Behind the ferrule of a fibre-optic plug, a keeper passes the spring's force to the ferrule. It is fitted when the fibres are already glued in and polished. Datum: the ferrule's rear face; distances run back from it.
- Ferrule: two open holes, 0.7 mm diameter, 4.6 mm apart, level with the axis.
- A soft boot, 3.6 x 1.65 mm, stands 1.0 mm out of the ferrule and must be shut in.
- Fibres up to 3.1 mm wide run back along the axis.
- Spring: 4.4 mm outside, 0.53 mm wire, seated at 4.0 mm and kept centred; 8.7 to 10.5 N.
- Stop: two arm tips at 7.3 mm, 5.7 mm apart inside, must halt the ferrule after 1.3 mm of travel.
- Room: 7.2 x 3.2 mm.
- 200,000 needed yearly, for use at −20 to 70 °C.

With the fibres already in place nothing can be threaded on, so the spacer is a U that goes over them from the side. Its slot is 3.4 mm wide and its floor 0.9 mm thick.

Two pegs of 0.66 mm, 1 mm long and chamfered, enter the ferrule's holes with 0.02 mm a side and locate it. A recess 3.7 mm wide and 1.2 mm deep takes the soft boot and leaves 0.2 mm behind it.

The spring sits at 4.0 mm between two ears, bored to 4.5 mm to centre it. The ears reach 6.0 mm, exactly 1.3 mm short of the arm tips. At 6.4 mm over all they overlap each tip by 0.35 mm.

The material is PBT-GF30, stiff under the lasting spring force. All features lie along one axis, so a plain two-plate mould makes it. The sides keep 0.4 mm from the room's walls, which clears the gate's scar.

The model, in OpenSCAD:

```openscad
// Spacer. The pinless keeper of a female plug: a U that goes over the fibres from the side, pegs into the guide holes and centres the spring.
//
// X runs back from the tip of the plug's housing, so the ferrule's rear face is at x = 7.

$fn = 96;
eps = 0.01;

PLAY = 0.1; SNUG = 0.05;  // a side: between mouldings that slide, and between those that locate each other
CORNER_R = 0.25;  // in inside corners
FERRULE_L = 8;
FACE_X = -1;
GUIDE_PITCH = 4.6;
COLLAR_H = 3;
POCKET_W = 3.6;
POCKET_X = 4;
FERRULE_END = FACE_X + FERRULE_L;
FERRULE_BOOT_H = 1.65;
FERRULE_BOOT_L = 4;
SPACER_W = 6.4; SPACER_END = 11; EAR_L = 2;  // its gate's scar clears the housing
PEG_D = 0.66; PEG_L = 1; PEG_LEAD = 0.15;
SLOT_W = 3.4; SLOT_FLOOR = 0.9;
FERRULE_SPRING = [0.53, 4.4, 9, 18.9];

length = SPACER_END + EAR_L - FERRULE_END;

// The section of a plug at x.
module across(x) {
    translate([x, 0, 0]) rotate([90, 0, 90]) children();
}

module rounded_rect(w, h) {
    offset(r = CORNER_R) offset(delta = -CORNER_R) square([w, h], center = true);
}

module slot() {
    across(FERRULE_END - eps)
        linear_extrude(length + 2 * eps)
            translate([0, SLOT_FLOOR]) rounded_rect(SLOT_W, COLLAR_H);
}

// shuts the ferrule boot in
module pocket() {
    across(POCKET_X)
        linear_extrude(FERRULE_BOOT_L + 2 * PLAY)
            translate([0, -FERRULE_BOOT_H / 2 - SNUG + COLLAR_H / 2])
                rounded_rect(POCKET_W + 2 * SNUG, COLLAR_H);
}

module spring() {
    across(SPACER_END) cylinder(h = EAR_L + eps, r = FERRULE_SPRING[1] / 2 + SNUG);
}

module pegs() {
    across(FERRULE_END - PEG_L)
        for (side = [-1, 1])
            translate([side * GUIDE_PITCH / 2, 0, 0])
                hull() {
                    cylinder(h = PEG_L + eps, r = PEG_D / 2 - PEG_LEAD);
                    translate([0, 0, PEG_LEAD])
                        cylinder(h = PEG_L - PEG_LEAD + eps, r = PEG_D / 2);
                }
}

module spacer() {
    difference() {
        across(FERRULE_END) linear_extrude(length) rounded_rect(SPACER_W, COLLAR_H);
        slot();
        pocket();
        spring();
    }
    pegs();
}

spacer();
```
